Under the telescopic boom of a field gantry lies a pine batten, 305 mm long and 38 mm wide, and this strip on top of it keeps the boom's rod from striking the batten. The rod is 20 mm in diameter, runs across the strip and swings 20° each way about an axis 83 mm behind the strip's centre line. Its underside passes 11 mm above the batten. In normal work the rod must not touch. If somebody presses on the far end with 20 N, 1,243 mm from the swing axis, the strip may have to catch about 300 N. Dry outdoor use; one a year.

The strip is a stop and a wear piece, so it should be hard enough, flat and easy to replace. I cut it from 9 mm plywood, which fills 11 mm of height down to a 2 mm gap under the rod. That is free running in normal work, yet the rod is caught before it can tilt far.

It covers the whole batten, 305 x 38 mm. The rod needs only the middle, but a full-length strip has room for screws near both ends and leaves no step for a cable to catch on.

Five 4 mm screws hold it, two near each end and one near the middle. The middle one lies in the rod's path, so all the holes are countersunk 8 mm wide and the 8 mm heads lie flush with the surface. The outline is laser-cut and the holes are drilled in a jig.

The model, in CadQuery:

```python
"""Slide strip."""

import cadquery as cq

TIMBER = 38
CARRIAGE_WIDTH = 305
STRIP = 9
CLEARANCE = {2.2: 2.4, 2.9: 3.2, 3: 3.4, 4: 4.5, 4.2: 4.5, 5: 5.5, 6: 6.6, 8: 8.4, 10: 10.5}

STRIP_SCREWS = [(-137, -7), (-121, 7), (10, 7), (121, 7), (137, -7)]

d = 4
head = 2

length = CARRIAGE_WIDTH
width = TIMBER
thickness = STRIP

result = (
    cq.Workplane("XY")
    .box(length, width, thickness, centered=(True, True, False))
    .faces(">Z")
    .workplane(origin=(0, 0, thickness))
    .pushPoints(STRIP_SCREWS)
    .cskHole(CLEARANCE[d], head * d, 90)
)
```
